Line the hollow turning joint at the foot of a robot arm, so that its cables never touch the gears.

- Datum: the underside of the fixed base's deck; heights count upward. The deck is 16 mm thick here and has a 60 mm bore. Screw heads below it leave a circle of 100 mm free.
- Above the deck, the turning gears leave a bore of 64 mm.
- A rotary shaft seal for a 60 mm shaft sits in the turning part, from 131 to 139 mm. It swings ±170 degrees at up to 150 degrees a second.
- Five cables pass through, in a bundle 40 mm across that twists and shifts.
- Fluid grease fills the space outside the part, and none may reach the cables or the base below.
- 120 a year.

The part is a fixed sleeve that a seal runs on, so it has to be round, smooth and hard-wearing. I turn it from hollow C45 bar, which is too soft for a seal's lip as it comes; so the track at the seal is induction-hardened to at least 45 HRC, and then ground.

The outside is 60 mm less 0.03 of play, to fit deck and seal, which leaves 2 mm to the gears' bore. A 52 mm bore gives the bundle 6 mm all round and keeps a 4 mm wall. Both mouths are chamfered, because the cables rub there.

A 90 mm flange, 5 thick, bears under the deck with three M4 screws and stays inside the free circle. From the flange the tube rises 142 mm, 3 mm past the seal, and its end tapers to 57 mm so that the lip slides on unharmed.

The seal shuts only the top. For the bottom, a groove from 7 to 9.65 mm above the flange holds an O-ring within the deck's bore. The wall there is still 2.4 mm.

The model, in build123d:

```python
"""Cable tube."""

import math
from typing import NamedTuple
from build123d import *

CUT = Mode.SUBTRACT
PITCH = {3: 0.5, 4: 0.7, 5: 0.8, 6: 1, 8: 1.25, 10: 1.5, 16: 2}
CLEARANCE = {3: 3.4, 4: 4.5, 5: 5.5, 6: 6.6, 8: 9, 10: 11, 16: 17.5}
COUNTERBORE = {3: 6.5, 4: 8, 5: 10, 6: 11, 8: 15, 10: 18, 16: 27}


class Screws(NamedTuple):
    """A set of socket screws. Their thread starts at z = 0 of a seat, their heads bear at z = grip."""

    size: int
    length: int
    grip: float
    points: tuple

    @property
    def thread(self):
        return math.ceil(2 * (self.length - self.grip) + 3 * PITCH[self.size]) / 2

    @property
    def drilled(self):
        return math.ceil(self.thread + 1.5 * PITCH[self.size])


def ring(pcd, count, start=0.0):
    return tuple((pcd / 2 * math.cos(a), pcd / 2 * math.sin(a)) for a in (math.radians(start + 360 * k / count) for k in range(count)))


def back(plane):
    return Plane(plane.origin, x_dir=plane.x_dir, z_dir=-plane.z_dir)


FIT = 0.03
LEAD = 0.5
DECK_UNDER = 104
TUBE_D, TUBE_BORE, TUBE_FLANGE, TUBE_FLANGE_T, TUBE_TOP = 60, 52, 90, 5, 246
TUBE_GROOVE, TUBE_CORD = (7, 9.65), 2  # from and to, above the flange, and the O-ring's cord; the ring keeps grease from creeping down between tube and deck
TUBE_SCREWS = Screws(4, 12, TUBE_FLANGE_T, ring(77, 3, 20))
PILOT_DEPTH = 2


def outline(points):
    """A closed wire through (x, y), or (x, y, r) for a round corner."""
    corners = []
    for before, here, after in zip(points[-1:] + points[:-1], points, points[1:] + points[:1]):
        p = Vector(here[:2])
        if len(here) == 2 or not here[2]:
            corners.append((p, None, p))
            continue
        u, v = (Vector(before[:2]) - p).normalized(), (Vector(after[:2]) - p).normalized()
        half = math.radians(u.get_angle(v)) / 2
        leg = here[2] / math.tan(half)
        corners.append((p + u * leg, p + (u + v).normalized() * here[2] * (1 / math.sin(half) - 1), p + v * leg))
    edges = []
    for (a, middle, b), (following, _, _) in zip(corners, corners[1:] + corners[:1]):
        edges += [Edge.make_three_point_arc(a, middle, b)] if middle else []
        edges += [Edge.make_line(b, following)] if (following - b).length > 1e-6 else []
    return Wire(edges)


def rod(d, z0, z1, on=Plane.XY, at=(0, 0)):
    return Solid.make_cylinder(d / 2, abs(z1 - z0), Plane(on.location * Pos(*at, min(z0, z1))))


def turned(profile, on=Plane.XY):
    """A solid of revolution about z from (radius, z), or (radius, z, corner radius)."""
    return Solid.revolve(Face(outline(list(profile))).moved(Plane.XZ.location), 360, Axis.Z).moved(on.location)


def broken(profile):
    """A lathe profile from (diameter, z), or (diameter, z, chamfer)."""
    points = [Vector(p[0] / 2, p[1]) for p in profile]
    out = []
    for given, before, p, after in zip(profile, points[-1:] + points[:-1], points, points[1:] + points[:1]):
        out += [p + (q - p).normalized() * given[2] for q in (before, after)] if len(given) > 2 else [p]
    return [(round(p.X, 4), round(p.Y, 4)) for p in out]


def lathed(profile, on=Plane.XY):
    return turned(broken(profile), on)


def bore(d, z0, z1, on=Plane.XY, points=((0, 0),), lead=0.0):
    """Round holes from z0 up to their mouth at z1."""
    mouth = [(d / 2, z1 - lead), (d / 2 + lead, z1)] if lead else [(d / 2, z1)]
    add([turned([(0, z0), (d / 2, z0), *mouth, (0, z1)], Plane(on.location * Pos(*p))) for p in points], mode=CUT)


def clear(screws, on=Plane.XY, sunk=0.0):
    """Clearance holes above a seat, with counterbores so high above the heads' face."""
    bore(CLEARANCE[screws.size], -PILOT_DEPTH, screws.grip, on, screws.points)
    if sunk:
        bore(COUNTERBORE[screws.size], screws.grip, screws.grip + sunk, on, screws.points)


TUBE_L = TUBE_TOP - DECK_UNDER
CABLE_TUBE = ((TUBE_BORE, -TUBE_FLANGE_T, 1.5), (TUBE_FLANGE, -TUBE_FLANGE_T, LEAD), (TUBE_FLANGE, 0, LEAD), (TUBE_D - FIT, 0), (TUBE_D - FIT, TUBE_L - 2.5), (TUBE_D - 3, TUBE_L), (TUBE_BORE, TUBE_L, 1))

with BuildPart() as tube:
    add(lathed(CABLE_TUBE))
    add(rod(TUBE_D + 1, *TUBE_GROOVE) - rod(TUBE_D - 1.6 * TUBE_CORD, *TUBE_GROOVE), mode=CUT)
    clear(TUBE_SCREWS, back(Plane.XY))

result = tube.part
```
